The gripper head of a toy robot arm is topped by an open frame, and two ribs standing in the opening should make it look like a metal casting. Each rib is held from the side by two pins in the frame's rail, 32 mm apart; the pins reach 8 mm into the rib, fit 4.9 mm holes, and have 6.0 mm collars that sink 0.8 mm into its face. Lips at their tips, 5.6 mm across, spring out behind the hole and keep the rib on. The opening ends 4.3 mm beyond each pin's centre, beams cross 4.1 mm below the line of the pins, and the rib has 8 mm of width beside the rail. Above, it is free. It meets only fingers; 40,000 a year.

A solid rib of this height and 7.4 mm thick would cool slowly and sink on its painted faces. So it is built like a girder: a curved band 1.8 mm thick and 7.4 mm wide, carried on a 1.0 mm web. From above the broad band hides the web. ABS wants a web at most about 60% as thick as the wall above it, where that wall's face shows. This one is 56% as thick as the band; at 1.4 mm it would be 78%, and a faint line could sink along the painted top.

The band starts about 12 mm above the pins at one end and falls to the other in one arc. The web stops at the pins' centre line, clear of the beams below.

Each pin gets a round eye, 7.4 mm across and 7.8 mm long, counterbored at both faces, one for the collar and the far one for the pin's lips, so the same piece fits either rail. Over the eyes it measures 39.4 mm and drops into the 40.6 mm opening. A hollow knob stands above the eye at the high end.

It is moulded in ABS, parted through the web, and sprayed silver.

CAD program (build123d, mm):

```python
"""Silver arch. A silver rib on the gripper head: a band on a web, with a hollow knob at its high rear end.

The origin is the middle of the rear pin's hole; X runs forward to the other pin, Y up, and Z along the pins.
"""

import math
from collections import namedtuple
from functools import cache
from build123d import *

M = 8  # one module: the hole pitch
BEAM_W = 7.4
BEAM_T = 7.8
HOLE_D, SINK_D, SINK_FLOOR = 4.9, 6.2, 3.1  # pin hole, its counterbore, and the counterbore's floor from the middle
CROSS_D, CROSS_RIB = 4.72, 1.82  # cross hole: the flanks slide and drive; the tips grip on a short land, about 10 N
CROSS_LAND, CROSS_MOUTH = 1, 4.85  # half of that land, and the size that the tips open to
SLEEVE_D = 7.2
DRAFT = 0.6
STRUT_BEND = math.degrees(math.atan2(4, 3))  # the 3-4-5 bend
JAW_KNEE = 3 * math.sqrt(0.5)  # modules that the jaw beam's slanted part covers each way
LONG_WORM = 5
RING_R = 80
RING_HOLES = 6
TABLE_LIFT = 1  # the turntable is this much over two modules high, so that the ring clears the base when it tilts in its play
ARCH_WEB = 1  # under 60% of the band's thickness, so that no line sinks along the painted top
PLACARD_LUG = (-12, -7.4)
LOUVRE_LUGS = (1.5, 3.5)
ARCH_RISE, ARCH_BAND, ARCH_BAND_T = 7.8, [(-0.5, 11.6), (18, 10), (34, 3.4)], 1.8
HUB_PINS = 2.5
X, Y, Z = Vector(1, 0, 0), Vector(0, 1, 0), Vector(0, 0, 1)
Port = namedtuple("Port", "kind at axis length", defaults=(Z, 1))


def row(count, start=(0, 0, 0), step=X):
    return [Vector(start) + step * k for k in range(count)]


def holes(points, axis=Z, kind="hole", length=1):
    return [Port(kind, Vector(p), axis, length) for p in points]


def bent_ports(points):
    return holes(points[1:-1]) + holes([points[0], points[-1]], kind="cross")


def frame_ports(long, wide):
    """Along the sides, holes through the face and through the side take turns; a short end has three through its side."""
    a, b = long // 2, wide // 2
    ports = []
    for s in (1, -1):
        ports += holes([(x, s * b, 0) for x in range(-a, a + 1, 2)])
        ports += holes([(x, s * b, 0) for x in range(1 - a, a, 2)], Y * s, "side hole")
        ports += holes([(s * a, y, 0) for y in range(1 - b, b, 1 if wide == 5 else 2)], X * s, "side hole")
        ports += holes([(s * a, y, 0) for y in range(2 - b, b, 2) if wide > 5])
    return ports


def panel_sockets(end):
    return holes([(end, 0, 0), (end, -2, 1)], X * math.copysign(1, end), "socket")


def ring_point(angle):
    return X.rotate(Axis.Z, angle) * (RING_R / M)


STRUT_WAY = X.rotate(Axis.Z, STRUT_BEND)
STRUT_HOLES = row(4, (-3, 0, 0)) + row(5, STRUT_WAY, STRUT_WAY)
JAW_HOLES = row(7) + row(3, (6 + JAW_KNEE, JAW_KNEE, 0), Y)
CROSS = [Port("cross", Vector())]
HALF_CROSS = [Port("cross", Vector(), Z, 0.5)]
EYE = [Port("hole", Vector())]
AROUND = [X, Y, -X, -Y]
PORTS = {
    **{f"beam {n}": holes(row(n)) for n in (2, 3, 5, 7, 9, 11, 13, 15)},
    **{f"two-way beam {n}": holes(row(n)[::2]) + holes(row(n)[1::2], Y) for n in (3, 5, 7, 9, 11, 13, 15)},
    **{f"axle {n}": [Port("axle", Vector(), Z, n)] for n in range(2, 12)},
    "stiff axle 7": [Port("axle", Vector(), Z, 7)],
    **{f"gear {n}": CROSS for n in (11, 12, 16, 18, 20, 24)},
    "gear 40": CROSS + holes(AROUND),
    "thin beam 2": holes(row(2), kind="cross", length=0.5),
    "thin beam 5": holes(row(5), length=0.5),
    "angle beam": holes(row(5) + row(2, Y, Y)),
    "short angle beam": holes(row(3) + [Y]),
    "hanger beam": holes(row(4) + [Y]),
    "toe beam": holes(row(6) + [Y]),
    "stop beam": holes(row(16, X * 2, -X)),
    "step beam": holes(row(5) + row(2, Y, Y) + row(2, (-1, 2, 0), -X)),
    "strut": bent_ports(STRUT_HOLES),
    "jaw beam": bent_ports(JAW_HOLES),
    "frame 5x7": frame_ports(7, 5),
    "frame 7x11": frame_ports(11, 7),
    "H frame": holes([(x, 0, 0) for x in (-2, -1, 1, 2)]) + [Port("bearing hole", Vector())] + [Port("side hole", Vector(2 * s, y, 0), X * s) for s in (1, -1) for y in (1, -1)],
    "cross block": EYE + [Port("cross", X, Y)],
    "end connector": EYE + [Port("socket", X, X)],
    "line connector": EYE + [Port("socket", w, w) for w in (X, -X)],
    "corner connector": EYE + [Port("socket", w, w) for w in (X, Y)],
    "stub eye": EYE + [Port("axle", X, X)],
    "long stub eye": CROSS + [Port("axle", X * 1.5, X, 2)],
    "axle eye": EYE + [Port("axle", w, w) for w in (X, -X)],
    "joiner 2": [Port("cross", Vector(), Z, 2)],
    "joiner 3": [Port("cross", Vector(), Z, 3)],
    "pipe elbow": [Port("socket", w, w) for w in (X, Y)],
    "bush": CROSS, "half bush": HALF_CROSS, "tube": EYE,
    "pin": [Port("pin", Vector(), Z, 2)],
    "long pin": [Port("pin", Z / 2, Z, 3)],
    "axle pin": [Port("pin", -Z / 2), Port("axle", Z / 2)],
    "worm": [Port("cross", Vector(), Z, 2)],
    "long worm": [Port("cross", Vector(), Z, LONG_WORM)],
    "worm wheel": CROSS, "bevel 12": HALF_CROSS, "bevel 20": HALF_CROSS, "six-hole wheel": HALF_CROSS,
    "ring quarter": holes([(7, 7, 0)] + [ring_point(45 + s * k * RING_HOLES) for s in (1, -1) for k in range(1, 7)])
    + holes([ring_point(0) - Z / 4, ring_point(90) + Z / 4], kind="cross", length=0.5),
    "turntable ring": [Port("side hole", Vector(2 * s, y, -1), X * s) for s in (1, -1) for y in (-1, 0, 1)],
    "turntable top": [Port("side hole", Vector(2 * s, y, 1 + TABLE_LIFT / M), X * s) for s in (1, -1) for y in (-1, 0, 1)],
    "curved panel 7": holes([(2, 0, 0), (-2, 0, 0)]) + panel_sockets(3) + panel_sockets(-3),
    "curved panel 11": holes([(x, -2, 1) for x in (-3, -1, 1, 3)] + [(x, 0, 0) for x in (-4, -3, -2, 2, 3, 4)]) + panel_sockets(5) + panel_sockets(-5),
    "left fairing": holes([(1.5, 0, 0)]) + holes([(0.5, 0, 0), (0.5, -2, 1)], -X, "socket") + holes([(3.5, -2, 1)], -Y, "side hole"),
    "right fairing": holes([(-1.5, 0, 0)]) + holes([(-0.5, 0, 0), (-0.5, -2, 1)], X, "socket") + holes([(-3.5, -2, 1)], -Y, "side hole"),
    "edge cap": CROSS, "side cap": CROSS,
    "flat panel": holes([(x, y, 0) for x in (-2.5, 1.5) for y in (1, -1)]) + [Port("side hole", Vector(x, s, 0), Y * s) for x in (-1.5, 2.5) for s in (1, -1)]
    + [Port("side hole", Vector(2.5, 0, 0), X)],
    "louvre": [Port("side hole", Vector(2 * s, y, 0), X * s) for s in (1, -1) for y in LOUVRE_LUGS],
    "arch": holes([(0, 0, 0), (4, 0, 0)]),
    "top cover": holes([(2, 1, -0.5), (2, -1, -0.5)], kind="peg"),
    "nose tile": holes([(1, 0, -0.5), (-1, 0, -0.5)], kind="peg"),
    "grille tile": holes([-Z / 2], kind="peg"), "oval tile": holes([-Z / 2], kind="peg"),
    "deck plate": holes([(-2.5, 2, -0.5), (-0.5, -2, -0.5), (1.5, 2, -0.5)], kind="peg"),
    "placard tile": [Port("cross", Vector(0, *PLACARD_LUG) / M, X)],
    "motor nose": holes([X - Z / 2, -X - Z / 2]) + holes([Y - Z / 2, -Y - Z / 2], kind="side hole"),
    "motor socket": [Port("socket", -Z / 2)],
    "hub tray": [Port("side hole", Vector(x, 2 * s, -1), Y * s) for x in (HUB_PINS, -HUB_PINS) for s in (1, -1)],
    "hub lid": holes([(1.5, 0, 2), (-0.5, 0, 2)], kind="peg"),
}


def lean(depth):
    return depth * math.tan(math.radians(DRAFT))


def turned(profile):
    """A body of revolution about Z from its (radius, z) profile."""
    with BuildPart() as body:
        with BuildSketch(Plane.XZ):
            Polygon(*profile, align=None)
        revolve(axis=Axis.Z)
    return body.part


def mirrored(half):
    """A profile that is the same below z = 0 as above, from the axis round to the axis."""
    return [(0, -half[-1][1]), *[(r, -z) for r, z in reversed(half) if z], *half, (0, half[-1][1])]


@cache
def cross_section(across, rib):
    with BuildSketch() as section:
        Rectangle(M, rib)
        Rectangle(rib, M)
        Circle(across / 2, mode=Mode.INTERSECT)
    return section.sketch


@cache
def cutter(kind, length, drafted=False):
    """The room that a port takes out of an element, about Z."""
    r, sink, half = HOLE_D / 2, SINK_D / 2, length * M / 2
    if kind == "hole" and length < 1:
        return turned(mirrored([(r, 0), (r, half - 0.4), (r + 0.4, half)]))
    if kind == "hole":
        return turned(mirrored([(r, 0), (r + lean(SINK_FLOOR), SINK_FLOOR), (sink, SINK_FLOOR), (sink + lean(1), half)]))
    if kind == "side hole":
        deep, mouth = (r - lean(SINK_FLOOR), r + lean(half)) if drafted else (r, r + lean(SINK_FLOOR))
        return turned([(0, -half), (deep, -half), (mouth, SINK_FLOOR), (sink, SINK_FLOOR), (sink, half), (0, half)])
    if kind == "bearing hole":
        return turned(mirrored([(r, 0), (r + lean(half), half)]))
    grip, mouth = CROSS_D / 2, CROSS_MOUTH / 2
    land = {2: 2 * CROSS_LAND, 3: M / 2 + 2 * CROSS_LAND}.get(length, CROSS_LAND)  # a joiner's reaches the ends of two axles
    tips = [(0, -half), (grip, -half), (grip, 2.5 * CROSS_LAND - half), (mouth, half), (0, half)] if kind == "socket" else mirrored([(grip, land), (mouth, half)])
    with BuildPart() as room:
        if drafted and kind == "cross" and length == 1:  # the draft opens it from its waist
            extrude(cross_section(CROSS_D, CROSS_RIB), amount=half, both=True, taper=-DRAFT)
        else:
            extrude(cross_section(M, CROSS_RIB), amount=half, both=True)
            add(Rot(0, 0, 45) * turned(tips), mode=Mode.INTERSECT)
    return room.part


def seat(port):
    """The place of a port's middle, with Z along it and the cross square to the element."""
    return Plane(port.at * M, x_dir=Z if abs(port.axis.Z) < 0.5 else X, z_dir=port.axis).location


def cutters(shape, drafted=False):
    return [seat(p) * cutter(p.kind, p.length, drafted) for p in PORTS[shape] if p.kind not in ("pin", "axle", "peg")]


@cache
def eye(d=BEAM_W):
    return turned(mirrored([(d / 2, 0), (d / 2 - lean(BEAM_T / 2), BEAM_T / 2)]))


knob = (0, ARCH_RISE)
with BuildLine() as band:
    ThreePointArc(*ARCH_BAND)
with BuildPart() as part:
    with BuildSketch():
        with BuildLine():
            add(band.line)
            Polyline(ARCH_BAND[-1], (4 * M, 0), (0, 0), ARCH_BAND[0])
        make_face()
    extrude(amount=ARCH_WEB / 2, both=True)
    with BuildSketch():
        SlotArc(band.edge(), ARCH_BAND_T)
    extrude(amount=BEAM_W / 2, both=True, taper=DRAFT)
    with Locations(*[p.at * M for p in PORTS["arch"]]):
        add(eye())
    with Locations(knob):
        add(turned(mirrored([(SLEEVE_D / 2, 0), (SLEEVE_D / 2 - lean(M), BEAM_W / 2 - 0.2)])))
        add(turned(mirrored([(HOLE_D / 2 - lean(M), 0), (HOLE_D / 2, M / 2)])), mode=Mode.SUBTRACT)
    add(cutters("arch"), mode=Mode.SUBTRACT)

result = part.part
```
